The fixed core of a direct-drive propeller motor has to hold the stator and both shaft bearings in line, outdoors and with rain about, under 35 N of lift and 0.9 N m of torque. Heights count up from the top of the motor mount, which has an 18.1 mm centring hole and four M3 screws on a 30 mm circle from below. The stator has a 20 mm bore, is 10 mm high and starts at 6.5 mm; its coil heads hang down to 4 mm and leave a 39 mm circle free inside. Two 6 x 15 x 5 bearings carry the shaft, the lower one's underside at −1 mm and the upper one's top at 19 mm; 1,800 pieces a year.

Everything that must be concentric here is round, so I turn it in 6061-T6: an 18 mm pilot, two bearing seats and the stator's neck.

Each bearing presses into a 14.99 mm seat against a shoulder with a 13 mm bore. The lift pulls the lower bearing up against its shoulder, so solid metal carries it and not the press fit. The bearings' centres end up 15 mm apart, as far as the 20 mm height allows. The lower one starts inside the pilot, which costs no extra height.

The neck is 19.95 mm, which leaves a thin gap for bonding the stator, and a 24 mm step sets its height. Between neck and bearing seat 2.5 mm of wall remains.

The flange is 36 mm across, 1.5 mm inside the coil heads all round, and 4.5 mm thick for the four M3 threads. Its open bore also lets a tube back the upper bearing while the shaft is pushed in.

The model, in build123d:

```python
"""Motor base. Heights here count from the axis of the arm that carries the motor, 17 below the top of the motor mount."""

import math
from build123d import *

MOUNT_TOP = 17
PILOT_D, PILOT_L, BASE_D, BASE_T, MOTOR_PCD = 18, 1, 36, 4.5, 30
STATOR_BORE = 20
STATOR_Z = 23.5
BEARING_D = 15
BEARING_W = 5
BEARING_SEAT = BEARING_D - 0.01
BASE_BOTTOM, BASE_TOP, BASE_SHOULDER = MOUNT_TOP - PILOT_L, 36, 13
MOTOR_HOLES = [(MOTOR_PCD / 2 * math.cos(math.radians(a)), MOTOR_PCD / 2 * math.sin(math.radians(a))) for a in range(45, 360, 90)]
UP = (Align.CENTER, Align.CENTER, Align.MIN)
CUT = Mode.SUBTRACT


def outline(points, plane=Plane.XZ, radius=0):
    """A sketch through points; a third number rounds that corner, and radius all the others."""
    with BuildSketch(plane) as sketch:
        with BuildLine():
            Polyline([p[:2] for p in points], close=True)
        make_face()
        for p in points:
            if r := p[2] if len(p) > 2 else radius:
                fillet(sketch.vertices().sort_by_distance((*p[:2], 0))[0], r)
    return sketch.sketch


def bores(spots, d, z0, z1):
    """Plain holes along z in the part being built."""
    with Locations([(x, y, min(z0, z1)) for x, y in spots]):
        Cylinder(d / 2, abs(z1 - z0), align=UP, mode=CUT)


BASE_FLANGE_TOP = MOUNT_TOP + BASE_T
STATOR_SEAT_D = STATOR_BORE - 0.05
STATOR_STEP_D = 24

seat, shoulder, neck = BEARING_SEAT / 2, BASE_SHOULDER / 2, STATOR_SEAT_D / 2
with BuildPart() as base:
    revolve(outline([(seat + 0.3, BASE_BOTTOM), (PILOT_D / 2 - 0.3, BASE_BOTTOM), (PILOT_D / 2, BASE_BOTTOM + 0.3), (PILOT_D / 2, MOUNT_TOP), (BASE_D / 2, MOUNT_TOP),
                     (BASE_D / 2, BASE_FLANGE_TOP), (STATOR_STEP_D / 2, BASE_FLANGE_TOP), (STATOR_STEP_D / 2, STATOR_Z), (neck, STATOR_Z), (neck, BASE_TOP - 0.5),
                     (neck - 0.5, BASE_TOP), (seat + 0.3, BASE_TOP), (seat, BASE_TOP - 0.3), (seat, BASE_TOP - BEARING_W), (shoulder, BASE_TOP - BEARING_W),
                     (shoulder, BASE_BOTTOM + BEARING_W), (seat, BASE_BOTTOM + BEARING_W), (seat, BASE_BOTTOM + 0.3)]), Axis.Z)
    bores(MOTOR_HOLES, 3, MOUNT_TOP, BASE_FLANGE_TOP)

result = base.part
```
